This part closes the inlet side of a suction fan and leads air into its wheel, with as little as possible leaking back. The fan makes 3,000 Pa at 25,000 rpm, in damp air.

Datum is the rim of the fan's housing, on the axis, z into the fan. The housing is PC-ABS, 80 mm outside and 76 mm inside at the rim; its vanes begin at z = 4.2. The wheel's eye is a collar of 29.6 mm inside and 32 mm outside, which starts at z = 1.6. Behind it the wheel stays open to z = 4.4.

On the other side a floor lies at z = -3.6. It carries a foam ring, 3 mm thick, 66.6 mm inside and 77 mm outside, which the part must press to seal the inlet. The joint with the housing is never opened. Build 100,000 a year.

The back-leak past the wheel's eye decides the shape. A round inlet of 25.8 mm runs on as a short tube into the eye and overlaps its collar by 1.3 mm. The gap between them is about 0.4 mm, small enough to limit the leak and wide enough for the wheel to run free. The inlet's mouth is flared from 30.2 mm, so that air enters without breaking away from the wall.

The plate is 1.6 mm thick. That leaves 2 mm between it and the floor, which squeezes the 3 mm foam by a third.

It is moulded in PC-ABS, like the housing, so that the two can be welded. A ring 1.5 mm high and 75.8 mm across enters the housing's bore and centres the inlet on the wheel. Without it, the 0.4 mm gap could close on one side. The gate is on the outer rim, away from inlet and gap.

Plate and housing are welded by ultrasound on rims 2 mm wide. Between two flat rims the weld would take only in patches, and could leak or come loose. So the plate's rim has a ridge all round to start the melt, 78 mm across and 0.5 mm high, with a 60 degree point. The centring ring is 1 mm higher, and is in the bore before the ridge touches. Spread over the rim, the ridge makes a film of only 0.07 mm, so the plate sits where it should.

CAD program (FreeCAD, mm):

```python
"""Fan base. Inlet plate with its bell mouth; the housing's rim, the brief's datum, is at z = 12.6 here"""

import FreeCAD as App
import Part
from FreeCAD import Vector

FAN_R = 40.0
FAN_BASE_Z = 11.0
FAN_RIM_Z = 12.6
FAN_WALL = 2.0
INLET_D = 25.8
SHROUD_Z = 16.8
RIDGE = 0.5  # melts in the ultrasonic weld to the housing's flat rim
RIDGE_HALF = 0.29  # half of its width, for a 60 degree point


def revolved(points):
    """Points are (radius, z)."""
    wire = Part.makePolygon([Vector(x, 0, z) for x, z in [*points, points[0]]])
    return Part.Face(wire).revolve(Vector(0, 0, 0), Vector(0, 0, 1), 360)


r, spigot, ridge_r = INLET_D / 2, FAN_R - FAN_WALL - 0.1, FAN_R - FAN_WALL / 2
result = revolved([
    (r + 2.2, FAN_BASE_Z), (FAN_R, FAN_BASE_Z), (FAN_R, FAN_RIM_Z),
    (ridge_r + RIDGE_HALF, FAN_RIM_Z), (ridge_r, FAN_RIM_Z + RIDGE), (ridge_r - RIDGE_HALF, FAN_RIM_Z),
    (spigot, FAN_RIM_Z), (spigot - 0.1, FAN_RIM_Z + 1.5), (spigot - 1.2, FAN_RIM_Z + 1.5), (spigot - 1.3, FAN_RIM_Z),
    (r + 2.8, FAN_RIM_Z), (r + 1.6, FAN_RIM_Z + 1), (r + 1.4, SHROUD_Z - 1.3), (r, SHROUD_Z - 1.3),
    (r + 0.1, FAN_RIM_Z + 0.6), (r + 0.7, FAN_BASE_Z + 0.7),
])

Part.show(result)
```
